- Upper of two pinch rolls in a hand sheet roller; sheet or wire passes beneath it. Positions are from the roll's middle, right positive.
- Lower roll: 30 diameter, axis 30 below when the rolls touch. Its grooves lie at 146, 136.5, 128, 120.5 and 114, are 6, 5, 4, 3 and 2 wide and 1.8, 1.3, 0.8, 0.3 and 0.2 deep, for wires of 5, 4, 3, 2 and 1. Wire must hold the rolls 0.2 apart.
- Side plates: inner faces at ±160.75. A pinch screw in each, at ±168.25, holds that end's bush down.
- Left: bush bored 15, 18 long; then a gear bored 12, from −179.75 to −197.75, with a 4 × 4 × 14 key and a 1.1 thick clip for a 9 mm groove.
- Right: bush bored 15, bearing from 160.25 to 176.25, kept on by a 3 mm washer and an M6 × 12 screw.
- Load: 7,000 N upward over 300 of width; 7 N m from the gear.
- Finished tubes slide off to the right.
- Oily wipe only; 2,000 a year.

With the lower roll 30 in diameter and the axes 30 apart, this roll is 30 too. The load bends it with 326 N m at the middle, 123 MPa, which C45 carries unhardened. It bows nearly 0.5 mm, the price of this diameter.

It is turned, then ground between centres, with a relief 1.3 wide at each shoulder for the wheel. The body is 320 long. Journals are 0.05 under 15, for easy running. The left end steps down to 12 for the gear, with keyseat and clip groove. The right end stops at 176.5, so the washer leaves the bush 0.25 of float each way, and its centre hole is tapped M6.

The grooves match the lower roll's places and widths, with depths of 3, 2.5, 2, 1.5 and 0.6. The first four are half round. The finest at that shape would be 1 deep and swallow its wire.

CAD program (FreeCAD, mm):

```python
"""Top roll."""

import FreeCAD as App
import Part
from FreeCAD import Vector
from math import radians, tan

TAP_DRILL = {5: 4.2, 6: 5, 8: 6.8}
DRILL_POINT = 118
EDGE = 0.5  # chamfer on turned ends
ROLL_D = 30
ROLL_L = 320
END_GAP = 0.75  # between shoulder and plate: room for the top roll to swing out when a tube is taken off
RUNNING_PLAY = 0.05  # off the journals, which tilt in their bushes as the rolls bow
JOURNAL_D = 15
WIRES = (5, 4, 3, 2, 1)
GROOVE_WIDTHS = [wire + 1 for wire in WIRES]
TOP_GROOVE_DEPTHS = (3, 2.5, 2, 1.5, 0.6)  # half round, but for the finest, which at that depth would swallow its wire
GROOVE_LAND = 4
GROOVE_MARGIN = 11  # from the right shoulder to the first groove
CENTRE_HOLE_D, CENTRE_ANGLE = 4, 60  # for turning and grinding between centres
RELIEF_W, RELIEF_DEPTH = 1.3, 0.2  # grinding relief at each shoulder
PLATE_T = 15
SPAN = ROLL_L + 2 * END_GAP
PLATE_X = (SPAN + PLATE_T) / 2
OUTER_X = SPAN / 2 + PLATE_T
BUSH_FLOAT = 0.25  # toward the roll's shoulder, and toward the end washer
LONG_BUSH_START = ROLL_L / 2 + BUSH_FLOAT  # it covers the whole journal, so that its pinch screw bears on the middle of the bore
LONG_BUSH_LAND = 2 * (PLATE_X - LONG_BUSH_START)
END_SCREW_M = 6
END_TAP_DEPTH, END_DRILL_DEPTH, END_CENTRE_D = 11, 14, 8  # the top roll's right centre hole is tapped for it
GEAR_W, GEAR_BORE = 18, 12
GEAR_KEY, GEAR_KEY_L = 4, 14
KEYSEAT_DEPTH = {4: 2.5, 5: 3.0}
SEAT_PLAY = 0.02
CLIP_GROOVE_D = 9
CLIP_GROOVE_W = 1.15
CLIP_LAND = 2.5
GEAR_GAP = 4  # from the left plate
GEAR_FLOAT = 0.2  # between gear and clip
GEAR_X = -OUTER_X - GEAR_GAP  # the shoulder that the gear sits against
GEAR_KEY_X = GEAR_X - GEAR_W / 2
CLIP_X = GEAR_X - GEAR_W - GEAR_FLOAT
GEARED_END = [(JOURNAL_D - RUNNING_PLAY, -GEAR_X), (GEAR_BORE - SEAT_PLAY, CLIP_GROOVE_W + CLIP_LAND - CLIP_X)]
FREE_END = [(JOURNAL_D - RUNNING_PLAY, LONG_BUSH_START + LONG_BUSH_LAND + BUSH_FLOAT)]
GEAR_KEYSEAT = (GEAR_BORE, GEAR_KEY, GEAR_KEY_L, GEAR_KEY_X)


def half_section(points):
    """Half the section of a turned piece, through (radius, z)."""
    corners = [Vector(r, 0, z) for r, z in points]
    return Part.Face(Part.makePolygon(corners + corners[:1]))


def blind_thread(size, tap_depth, drill_depth):
    """The room of a blind tapped hole, from z = 0 down."""
    core = TAP_DRILL[size] / 2
    point = core / tan(radians(DRILL_POINT / 2))
    section = half_section([(0, 0), (size / 2, 0), (size / 2, -tap_depth), (core, -tap_depth),
                            (core, -drill_depth), (0, -drill_depth - point)])
    return section.revolve(Vector(0, 0, 0), Vector(0, 0, 1), 360)


def keyseat(shaft_d, key, length, z):
    """The floor of a DIN 6885 keyseat on the +x side of a shaft."""
    x = shaft_d / 2 - KEYSEAT_DEPTH[key]
    r = key / 2
    low, high = z - length / 2 + r, z + length / 2 - r  # centres of the round ends
    edges = [
        Part.LineSegment(Vector(x, r, low), Vector(x, r, high)).toShape(),
        Part.Arc(Vector(x, r, high), Vector(x, 0, high + r), Vector(x, -r, high)).toShape(),
        Part.LineSegment(Vector(x, -r, high), Vector(x, -r, low)).toShape(),
        Part.Arc(Vector(x, -r, low), Vector(x, 0, low - r), Vector(x, r, low)).toShape(),
    ]
    return Part.Face(Part.Wire(edges))


def wire_grooves(depths):
    """(z, depth, radius of the arc) of each groove."""
    return [(ROLL_L / 2 - GROOVE_MARGIN - sum(GROOVE_WIDTHS[:k]) - k * GROOVE_LAND - width / 2, depth, depth / 2 + width ** 2 / 8 / depth)
            for k, (width, depth) in enumerate(zip(GROOVE_WIDTHS, depths))]


def end_profile(shoulder, steps):
    """From the roll's body outward: each shoulder with its chamfer and relief, then the tip with its centre hole."""
    points, r = [], ROLL_D / 2
    for d, end in steps:
        points += [(r, shoulder - EDGE), (r - EDGE, shoulder), (d / 2 - RELIEF_DEPTH, shoulder),
                   (d / 2 - RELIEF_DEPTH, shoulder + RELIEF_W), (d / 2, shoulder + RELIEF_W)]
        r, shoulder = d / 2, end
    return [*points, (r, shoulder - EDGE), (r - EDGE, shoulder), (CENTRE_HOLE_D / 2, shoulder),
            (0, shoulder - CENTRE_HOLE_D / 2 / tan(radians(CENTRE_ANGLE / 2)))]


length = ROLL_L
left_end = GEARED_END
right_end = FREE_END
grooves = wire_grooves(TOP_GROOVE_DEPTHS)
keyseats = [GEAR_KEYSEAT]

section = half_section([(r, -z) for r, z in reversed(end_profile(length / 2, left_end))] + end_profile(length / 2, right_end))
body = section.revolve(Vector(0, 0, 0), Vector(0, 0, 1), 360)
for z, depth, radius in grooves:
    body = body.cut(Part.makeTorus(ROLL_D / 2 - depth + radius, radius, Vector(0, 0, z)))
for shaft_d, key, key_l, z in keyseats:
    body = body.cut(keyseat(shaft_d, key, key_l, z).extrude(Vector(key, 0, 0)))

# Groove of the gear's clip
clip_base = Vector(0, 0, CLIP_X - CLIP_GROOVE_W)
clip_groove = Part.makeCylinder(GEAR_BORE / 2, CLIP_GROOVE_W, clip_base)
clip_groove = clip_groove.cut(Part.makeCylinder(CLIP_GROOVE_D / 2, CLIP_GROOVE_W, clip_base))
body = body.cut(clip_groove)

# Tapped centre hole for the end screw
tip = right_end[-1][1]
body = body.cut(blind_thread(END_SCREW_M, END_TAP_DEPTH, END_DRILL_DEPTH).translated(Vector(0, 0, tip)))
centre_depth = END_CENTRE_D / 2 / tan(radians(CENTRE_ANGLE / 2))
body = body.cut(Part.makeCone(0, END_CENTRE_D / 2, centre_depth, Vector(0, 0, tip - centre_depth)))

result = body
Part.show(result)
```
